A flail head has a front hood that the operator tilts up by hand for tall growth. This is the hood's right end, which carries it on the head.

- Datum: the rotor's axis, as (ahead, above), and x outward from the head's middle.
- The hood's 2 mm sheet ends at x = 410, along (242, 140), (289, 113), (335, 17), (328, 2).
- It turns on a 15 mm bush at (142, 37), by 55° upward.
- A fixed M10 bolt at (204, 109), with a 30 mm washer, clamps it at any angle.
- A 21 mm steel bar across the front passes through at (394, 115).
- The head's side plate ends at x = 408, with a 2 mm washer between at the clamp. A belt guard starts at x = 455.
- Load: 250 N at the bar, from brush.
- Stones, mud, washing.
- 300 a year.

The clamp bolt stands 95 mm from the pivot, so the cheek needs an arc-shaped slot of that radius. It is 10.4 mm wide and sweeps 55°, and the bolt lies at its start with the hood down. The 30 mm washer bridges it.

The cheek is laser-cut from 2 mm DC01 and folded on the brake. Four edges have 14 mm flanges to stiffen the thin sheet. They turn outward, which keeps the inner face flat on its washer, and end at x = 424, 31 mm short of the guard. The nose round the bar has no flange and is rounded to 19 mm.

The holes are 15.4 mm for the bush and 21.4 mm for the bar, which is welded in with the hood. A push of 250 N at the bar, 264 mm from the pivot, asks for 695 N of friction at the clamp.

CAD program (FreeCAD, mm):

```python
"""Hood cheek right. Its origin is the rotor's axis at the head's middle; ahead is -y, above is +z, and outward is -x."""

import math
import FreeCAD as App
import Part
from FreeCAD import Vector

SKIN = 2  # covers and guards
PLATE = 6
HEAD_IN = 402  # inner face of a side plate
HEAD_OUT = HEAD_IN + PLATE
HOOD_PIVOT, HOOD_SLOT_R, HOOD_SLOT_AT, HOOD_SWING = (-142, 37), 95, 131, 55
CHEEK_X = HEAD_OUT + 2
CHEEK_LIP = 14
HOOD_BUSH_D = 15
BAR_AT = (-394, 115)
BAR_D = 21
X = Vector(1, 0, 0)
BEND_R = 2 * SKIN  # outside radius of the bends


def hole(x, d, point, reach=12):
    """A round hole that goes so far to each side of the plane at x."""
    return Part.makeCylinder(d / 2, 2 * reach, Vector(x - reach, *point), X)


def prism(points, by):
    return Part.Face(Part.makePolygon(points + points[:1])).extrude(by)


side = -1
face = side * CHEEK_X

# (y, z) and, for a free corner that is rounded, its radius
corners = [(-199, 147), (-382, 139), (-423, 134, 19), (-400, 92), (-343, 2), (-146, 6), (-138, 18), (-120, 20, 6), (-114, 46), (-109, 52)]
lips = [0, 3, 4, 9]  # edges with a flange
count = len(corners)
ring = [Vector(face, c[0], c[1]) for c in corners]
directions = [(ring[(k + 1) % count] - ring[k]).normalize() for k in range(count)]

# Flanges and their bends; where two flanges meet, a seam parts them and a relief shortens the bends
solids, bend_lines = [], {}
for k in lips:
    a, b = ring[k], ring[(k + 1) % count]
    along = directions[k]
    inward = X.cross(along)
    seams, reliefs = [], []
    for neighbour in ((k - 1) % count, (k + 1) % count):
        if neighbour in lips:
            slope = math.tan(along.getAngle(directions[neighbour]) / 2)
            seams.append(SKIN * slope + 0.05)
            reliefs.append(BEND_R * slope + 1.5)
        else:
            seams.append(0)
            reliefs.append(0)

    start = a + along * reliefs[0] + inward * BEND_R
    end = b - along * reliefs[1] + inward * BEND_R
    bend_lines[k] = start, end
    section = Part.Face(Part.makePolygon([start, end, end - X * SKIN, start - X * SKIN, start]))
    solids.append(section.revolve(start - X * BEND_R, along, 90))

    a = a + along * seams[0]
    b = b - along * seams[1]
    solids.append(prism([a - X * BEND_R, b - X * BEND_R, b - X * CHEEK_LIP, a - X * CHEEK_LIP], inward * SKIN))

# Flat cheek between the bends
points = []
for k in range(count):
    before = (k - 1) % count
    if before in lips:
        points.append(bend_lines[before][1])
    if k in lips:
        points.append(bend_lines[k][0])
    if before not in lips and k not in lips:
        points.append(ring[k])
cheek = prism(points, X * -SKIN)
for y, z, radius in [c for c in corners if len(c) > 2]:
    edges = [e for e in cheek.Edges if abs(e.CenterOfMass.y - y) < 0.01 and abs(e.CenterOfMass.z - z) < 0.01]
    cheek = cheek.makeFillet(radius, edges)

part = cheek.multiFuse(solids).removeSplitter()

# Arc slot about the hood's pivot
pivot = Vector(face - SKIN - 1, *HOOD_PIVOT)
slot_r = 10.4 / 2
first, last = math.radians(HOOD_SLOT_AT), math.radians(HOOD_SLOT_AT + HOOD_SWING)
middle = (first + last) / 2


def polar(r, angle):
    return pivot + Vector(0, r * math.cos(angle), r * math.sin(angle))


def tangent(angle):
    return Vector(0, -math.sin(angle), math.cos(angle))


outer, inner = HOOD_SLOT_R + slot_r, HOOD_SLOT_R - slot_r
slot = Part.Wire([
    Part.Arc(polar(outer, first), polar(outer, middle), polar(outer, last)).toShape(),
    Part.Arc(polar(outer, last), polar(HOOD_SLOT_R, last) + tangent(last) * slot_r, polar(inner, last)).toShape(),
    Part.Arc(polar(inner, last), polar(inner, middle), polar(inner, first)).toShape(),
    Part.Arc(polar(inner, first), polar(HOOD_SLOT_R, first) - tangent(first) * slot_r, polar(outer, first)).toShape(),
])

part = part.cut(hole(face, HOOD_BUSH_D + 0.4, HOOD_PIVOT))
part = part.cut(hole(face, BAR_D + 0.4, BAR_AT))
part = part.cut(Part.Face(slot).extrude(X * 2 * (SKIN + 1)))

result = part
Part.show(result)
```
